- Charging face on the nose of a robotic mower. It touches a sprung contact in the dock at each return, several times a day.
- 29.4 V, 2 A.
- Datum: the middle of its outer face, 74 mm above the lawn.
- The dock's contact may arrive up to 20 mm to either side and 8 mm high or low, and at up to 20° off square.
- Behind it lies a plastic pad, upright and curved to 60.5 mm radius, 52 mm wide. It reaches 11 mm above the datum and about 16 below.
- An M4 stud leaves its back at the datum and leads the current inside.
- It is always wet, and fertiliser and sap dry on it.
- 8,000 a year, for left and right alike.

A curved face keeps meeting the dock nearly square when the mower arrives at an angle. The plate follows the pad: 1.5 mm thick, so its outside has 62 mm radius, over 44°. That is 46 mm across, enough for 20 mm of error to each side. At 19 mm high it covers the 8 mm up and down and stays on the pad.

Plating would wear through under the rubbing, so the plate is plain stainless 304, polished. Its poorer conduction doesn't matter: from edge to stud it is 23 mm of a 19 x 1.5 mm section, about 0.6 milliohm, or 1.2 mV at 2 A.

It is laser-cut and rolled. The stud is welded to the back, which leaves the face without a screw head to catch the dock's contact. The shape is symmetrical, so one piece serves both sides.

The model, in CadQuery:

```python
"""Contact. Origin on the middle of its face, z outward, x up."""

import math
import cadquery as cq

SIDES = (-1, 1)  # right, left
CONTACT_R = 62
CONTACT_SPAN = 44
CONTACT_H = 19
CONTACT_T = 1.5


def polar(r, degrees, centre=(0, 0)):
    return centre[0] + r * math.cos(math.radians(degrees)), centre[1] + r * math.sin(math.radians(degrees))


outer_right, outer_left = [polar(CONTACT_R, 90 + k * CONTACT_SPAN / 2, (0, -CONTACT_R)) for k in SIDES]
inner_right, inner_left = [polar(CONTACT_R - CONTACT_T, 90 + k * CONTACT_SPAN / 2, (0, -CONTACT_R)) for k in SIDES]

contact = (
    cq.Workplane("YZ")
    .moveTo(*outer_right)
    .threePointArc((0, 0), outer_left)
    .lineTo(*inner_left)
    .threePointArc((0, -CONTACT_T), inner_right)
    .close()
    .extrude(CONTACT_H / 2, both=True)
)

result = contact
```
